The wearer of a walking exoskeleton stands with each shoe in a heel cup. This part is the cup's floor.

From the centre of the heel's curve:
- An upright wall of 4 mm aluminium 5052 stands on it, U-shaped, with 55 mm outer radius and straight sides that run 98 mm forward. The two become one rigid unit.
- Underneath, a 3 mm rubber pad reaches from the heel to 73 mm forward.
- The shoe's front part extends beyond the cup and must be free to bend.
- Load: 1,000 N on one foot. As the wearer rolls forward, it can all come on the front edge.
- Used indoors, with sweat and wet floors. The part is painted together with the wall.
- 80 a year.

The wall sets the outline at the heel: a half circle of 55 mm radius with straight sides. I run the floor 100 mm forward, 2 mm past the wall's ends, which makes it 155 x 110 mm and leaves the front of the shoe free.

Wall and floor have to act as one, so I weld them. That decides the alloy: 5052 welds well and matches the wall, where 7075 would crack.

The thickness follows from the front edge, which overhangs the rubber pad by 27 mm. With all 1,000 N there, the plate bends by 1,000 x 27 / 293 mm3 = 92 MPa at 4 mm thickness, about half of what 5052-H32 bears. Welding softens the edges, but there the wall stiffens them. The part is flat, so it is laser-cut with 2 mm radii at the front corners, and tumbled to take off the edges before welding.

The part in CadQuery (millimetres):

```python
"""Sole."""

import cadquery as cq

HEEL_R = 55
FOOT_T = 4
FOOT_STRAIGHT = 98

r = HEEL_R
front = FOOT_STRAIGHT + 2
t = FOOT_T

sole = (
    cq.Workplane("XY")
    .moveTo(0, -r)
    .threePointArc((r, 0), (0, r))
    .lineTo(-front, r)
    .lineTo(-front, -r)
    .close()
    .extrude(t)
    .edges("|Z and <X")
    .fillet(2)
)

result = sole
```
